The stationary iron core of a servo motor is 80 mm long and made of 160 identical layers; design the layer. At 4,000 motors that is 640,000 a year.

All sizes are from the axis. Inside turns an eight-pole magnet rotor, 74.6 mm across. Outside is an aluminium housing with a 120 mm H7 bore, shrunk on hot; it must still grip at 100 °C, after losing 0.1 mm to expansion. Twelve coils of 56 turns of 0.85 mm wire sit one to a tooth, wound in place by a needle that needs a 3 mm lane. The layers have to be lined up on bars before bonding. Peak torque is 20 N m at 1,000 rpm, so the field alternates at 67 Hz.

At 640,000 a year this is a progressive-die stamping, with the outside cut last. At 67 Hz, 0.5 mm M400-50A is thin enough, and 160 sheets make the 80 mm.

The outside is 120.2 mm, so 0.2 mm of grip is there cold and about half stays at 100 °C. The bore is 76 mm, 0.7 mm clear of the rotor.

Each tooth is 10 mm wide and gathers the flux of a 20 mm pitch, so the field in it is about twice that in the gap. The flux then splits both ways round the yoke. The split shifts as the rotor turns, and one side carries up to about 0.58 of a tooth's flux, so the yoke would need 5.8 mm to match the tooth. It has 5.3 mm at its thinnest behind the slots, so the field there peaks about 10% above the tooth's, over some 5 mm of its length. Slot mouths are 3 mm, just the needle's lane, and the tooth tips close the rest to keep the pull on the magnets even. Four notches, 4 mm wide and 2.1 mm deep, take the bars. They lie behind teeth, where the yoke is deepest.

The model, in FreeCAD:

```python
"""Stator lamination."""

import FreeCAD as App
import Part
from FreeCAD import Vector
from math import acos, cos, radians, sin, tan

STATOR_BORE = 120
SHEET = 0.5
SLOTS, AIR_BORE, SHRINK_GRIP = 12, 76, 0.2
TOOTH, TOOTH_ROOT, TOOTH_TIP, SLOT_MOUTH, SLOT_CORNER = 10, 53, 40, 3, 0.8
STACK_NOTCH = (2, 4)  # depth below the housing's bore, and width, for the bars that line up the stack


def turned(point, angle):
    c, s = cos(radians(angle)), sin(radians(angle))
    return (point[0] * c - point[1] * s, point[0] * s + point[1] * c, *point[2:])


def outline(corners):
    """A face through corners (x, y) or (x, y, radius)."""
    points = [Vector(c[0], c[1], 0) for c in corners]
    rounds = []
    for before, corner, after, c in zip(points[-1:] + points, points, points[1:] + points, corners):
        radius = c[2] if len(c) > 2 else 0
        if radius:
            u, v = (before - corner).normalize(), (after - corner).normalize()
            half = acos(max(u.dot(v), -1)) / 2
            middle = corner + (u + v).normalize() * (radius * (1 / sin(half) - 1))
            rounds.append((corner + u * (radius / tan(half)), middle, corner + v * (radius / tan(half))))
        else:
            rounds.append((corner, None, corner))
    edges = []
    for (start, middle, end), (onward, _, _) in zip(rounds, rounds[1:] + rounds):
        if middle is not None:
            edges.append(Part.Arc(start, middle, end).toShape())
        if (onward - end).Length > 1e-6:
            edges.append(Part.LineSegment(end, onward).toShape())
    return Part.Face(Part.Wire(edges))


HALF_SLOT = 180 / SLOTS


def in_slot(along, across):
    """A point given along and across a tooth, in the frame of the slot beside it."""
    return turned((along, -across), HALF_SLOT)


def slot_side(inset, radius):
    """Half of a slot, drawn in by inset on every side: from the middle of the yoke to the corner under the tooth's tip."""
    across, root, tip = TOOTH / 2 + inset, TOOTH_ROOT - inset, TOOTH_TIP + inset
    flank = (tip * sin(radians(HALF_SLOT)) - across) / cos(radians(HALF_SLOT))
    return [(root / cos(radians(HALF_SLOT)), 0, radius), (*in_slot(root, across), radius), (tip, flank, radius)]


def both_sides(half):
    """Corners that start on the x axis, with their mirror image before them."""
    return [(p[0], -p[1], *p[2:]) for p in reversed(half[1:])] + half


def slot_outline():
    return both_sides([*slot_side(0, SLOT_CORNER), (TOOTH_TIP, SLOT_MOUTH / 2, 0.4), (AIR_BORE / 2 - 2, SLOT_MOUTH / 2)])


def notch_outline():
    floor, side = STATOR_BORE / 2 - STACK_NOTCH[0], STACK_NOTCH[1] / 2
    return [(floor, side, 0.4), (floor, -side, 0.4), (STATOR_BORE / 2 + 1, -side, 0.4), (STATOR_BORE / 2 + 1, side, 0.4)]


ORIGIN, AXIS = Vector(0, 0, 0), Vector(0, 0, 1)

slot = outline(slot_outline()).extrude(AXIS * SHEET)
notch = outline(notch_outline()).extrude(AXIS * SHEET)

lamination = Part.makeCylinder((STATOR_BORE + SHRINK_GRIP) / 2, SHEET)
# the bore's seam lies in a slot's mouth, so that no tooth face is split
lamination = lamination.cut(Part.makeCylinder(AIR_BORE / 2, SHEET).rotated(ORIGIN, AXIS, HALF_SLOT))
lamination = lamination.cut([slot.rotated(ORIGIN, AXIS, HALF_SLOT + i * 360 / SLOTS) for i in range(SLOTS)])
lamination = lamination.cut([notch.rotated(ORIGIN, AXIS, i * 90) for i in range(4)])

result = lamination.removeSplitter()
Part.show(result)
```
